- Shares out filtered nitrogen in a wafer dryer: at most 200 L/min at 2.4 bar.
- It is screwed to an upright polypropylene panel, 12 mm thick, with M4 x 45 screws.
- Datum: the panel's face, and the middle one of three valves.
- Valves: their inlets point at the part from the left, 22 mm off the panel, at heights −64, 0 and +64 mm. Their inlet faces lie 113 mm left of the part's middle line. Each tube runs between two G1/4 fittings, which stand out 24 mm.
- Below: the filter screws in, G1/4, 22 mm off the panel.
- Above: a 4 mm pilot hose, on a G1/8 fitting.
- A pressure switch, G1/8 with an 8 mm thread, faces away from the panel.
- The gas goes on to the wafers, so nothing may corrode or shed.
- 200 a year.

One bar with one gallery replaces a row of tees and their joints. It is 316L flat bar, 30 x 35 mm and 180 mm long, ported on the mill and polished.

The gallery runs 22 mm off the panel, in line with valves and filter. It is drilled from both ends: 10 mm from below for 96 mm, and 8.8 mm from above, the drill size for the pilot port's G1/8 thread. At 200 L/min the compressed gas moves at about 12 m/s in the 10 mm part.

Three G1/4 ports on the left stand opposite the valves, so those tubes run straight.

The 35 mm height leaves 8.6 mm of metal over the narrower gallery, enough for the switch's thread. It also lets the M4 x 45 screws reach 10 mm into the panel. They pass 9 mm right of the gallery's line, away from the ports; the wall between screw hole and gallery is 1.75 mm at its thinnest.

CAD program (FreeCAD, mm):

```python
"""Nitrogen header. The filter below, three outlets toward the valves, the supply's pressure switch on its face, pilot gas above; ports to ISO 228.
x runs to the right, y up and z off the panel; the origin lies on the panel's face, behind the gallery and level with the middle valve."""

import FreeCAD as App
import Part
from FreeCAD import Vector

CLEAR = {3: 3.4, 4: 4.5, 5: 5.5, 6: 6.6, 8: 9, 10: 11, 12: 13.5}
G18 = (9.728, 0.907)
G14 = (13.157, 1.337)
LINE_H = 22  # all tubes run this high over the valve panel
VALVES = ["rinse", "manifold purge", "bowl purge", "drying"]
VALVES_AT = [(444, 950 - 64 * k) for k in range(len(VALVES))]
HEADER, HEADER_AT, HEADER_SCREWS, SWITCH_PORT = (30, 180, 35), (579, 822), [(9, -56), (9, 56)], 32  # 50 of free tube to each valve, to flare it and take both nuts
HEADER_BORE = 10
HEADER_BORE_L = 96
X, Y, Z = Vector(1, 0, 0), Vector(0, 1, 0), Vector(0, 0, 1)


def drill(shape, d, depth, *places, along=-Z):
    """Holes from their mouths; a thread is drawn at its major diameter."""
    for p in places:
        shape = shape.cut(Part.makeCylinder(d / 2, depth, Vector(*p), along))
    return shape


def drilled(shape, d, depth, *places, along=-Z):
    """The same, ending in the drill's point."""
    shape = drill(shape, d, depth, *places, along=along)
    for p in places:
        shape = shape.cut(Part.makeCone(d / 2, 0, 0.3 * d, Vector(*p) + along * depth, along))
    return shape


def core_of(size):
    """The stock drill for a tap."""
    core = size[0] - size[1]
    return round(core, 1) if core < 13 else round(2 * core) / 2


def tapped(shape, size, depth, *places, along=-Z, core_depth=None):
    """Blind threads; unless told otherwise the drill goes three pitches deeper."""
    shape = drilled(shape, core_of(size), core_depth or depth + 3 * size[1], *places, along=along)
    return drill(shape, size[0], depth, *places, along=along)


def pierce(shape, d, *places):
    return drill(shape, d, height, *[(x, y, height) for x, y in places])


width, length, height = HEADER
bar = Part.makeBox(width, length, height, Vector(-width / 2, -length / 2, 0))
bar = drilled(bar, HEADER_BORE, HEADER_BORE_L, (0, -length / 2, LINE_H), along=Y)
bar = tapped(bar, G14, 9.5, (0, -length / 2, LINE_H), along=Y)
bar = tapped(bar, G18, 8, (0, length / 2, LINE_H), along=-Y, core_depth=length - HEADER_BORE_L + 1)
bar = tapped(bar, G14, 9.5, *[(-width / 2, y - HEADER_AT[1], LINE_H) for _, y in VALVES_AT[1:]], along=X)
bar = tapped(bar, G18, 9.5, (0, SWITCH_PORT, height))
bar = pierce(bar, CLEAR[4], *HEADER_SCREWS)

result = bar.removeSplitter()
Part.show(result)
```
